On a rotary table, bored blanks are pulled back against a fixture plate by a central drawbar. This piece centres the plate, the blank and the drawbar on the table's faceplate. 400 are made a year.

Forward from the faceplate's front face:
- The faceplate is 160 mm across with a 50 H7 bore. Four M10 T-nuts lie on a 116 mm circle, and their screws pass through this piece.
- The fixture plate's back is at 21 mm and its front at 36 mm. Its bore is 50 mm.
- The blank's 50 mm bore needs 10 mm of guidance in front of the plate.
- The drawbar, 17.95 mm in diameter, slides 8 mm in a bronze bush of 18 × 24 × 18 mm at the front end.

The blank may weigh 65 kg. The drawbar's pull, up to 4.7 kN, presses the plate toward the faceplate. Coolant is present.

Three things must share one axis here, so I make one turned piece of C45 that locates them all.

At the back, a spigot of 49.97 mm enters the faceplate's bore by 6 mm. At the front, a spigot of the same diameter is 25 mm long. It passes through the 15 mm plate and leaves 10 mm for the blank. A 65 kg blank puts only 640 N on it, and 13 mm of steel surround the bush.

The body between them fills the 21 mm: 18 mm at 160 mm diameter, and a 3 mm step of 140 mm that bears on the faceplate. Four 11 mm holes let the M10 screws through, so the same screws clamp plate and ring.

The bush seat is 24 mm across and 19 mm deep. Behind it the bore is 20 mm, which clears the drawbar by 1 mm all round.

The model, in OpenSCAD:

```openscad
// Fixture ring. z = 0 is the end of the back spigot, 6 mm behind the faceplate's front face; z points forward.

$fn = 192;
eps = 0.01;

CLEAR = 11;  // ISO 273 clearance hole for M10
SLIP = 0.03;
EDGE = 0.5;

FACE_D = 160;
FACE_BORE = 50;
SLOTS = 4;
ADAPTER_GAP = 3;
ADAPTER_T = 18;
ADAPTER_SPIGOT = 6;
BUSH_BORE = 18;
BUSH_OD = 24;
BUSH_WIDTH = 18;
FIXTURE_SCREWS_D = 116;  // bolt circle

// Total length of the steps from number i on
function length(steps, i = 0) =
    i < len(steps) ? steps[i][1] + length(steps, i + 1) : 0;

// Steps of [diameter, length], from the bottom up
ADAPTER_OUT = [
    [FACE_BORE - SLIP, ADAPTER_SPIGOT],
    [140, ADAPTER_GAP],
    [FACE_D, ADAPTER_T],
    [FACE_BORE - SLIP, 25]
];
ADAPTER_IN = [
    [BUSH_BORE + 2, length(ADAPTER_OUT) - BUSH_WIDTH - 1],
    [BUSH_OD, BUSH_WIDTH + 1]
];

// Whether a step has a free edge towards its neighbour
function free_edge(step, other, side) =
    step[1] > 2 * EDGE
    && (is_undef(other) || side * (step[0] - other[0]) / 2 > EDGE);

// The [radius, z] line of a stepped outside (side 1) or bore (side -1), with its edges broken.
function contour(steps, side = 1) = [
    for (i = [0 : len(steps) - 1])
        let (
            r = steps[i][0] / 2,
            z = length(steps) - length(steps, i),
            top = z + steps[i][1],
            before = i > 0 ? steps[i - 1] : undef,
            after = i < len(steps) - 1 ? steps[i + 1] : undef,
            first = free_edge(steps[i], before, side),
            last = free_edge(steps[i], after, side)
        )
        each concat(
            first ? [[r - side * EDGE, z], [r, z + EDGE]] : [[r, z]],
            last ? [[r, top - EDGE], [r - side * EDGE, top]] : [[r, top]]
        )
];

function reversed(points) = [for (i = [len(points) - 1 : -1 : 0]) points[i]];

// The sketch that a turned piece is revolved from.
module half_section(outside, inside) {
    polygon(concat(contour(outside), reversed(contour(inside, -1))));
}

// Evenly spaced places on a bolt circle.
module bolt_circle(d, count, start = 0) {
    for (k = [0 : count - 1])
        rotate([0, 0, start + 360 * k / count])
            translate([d / 2, 0, 0])
                children();
}

module ring() {
    difference() {
        rotate_extrude()
            half_section(ADAPTER_OUT, ADAPTER_IN);
        bolt_circle(FIXTURE_SCREWS_D, SLOTS)
            translate([0, 0, -eps])
                cylinder(d = CLEAR, h = length(ADAPTER_OUT) + 2 * eps);
    }
}

ring();
```
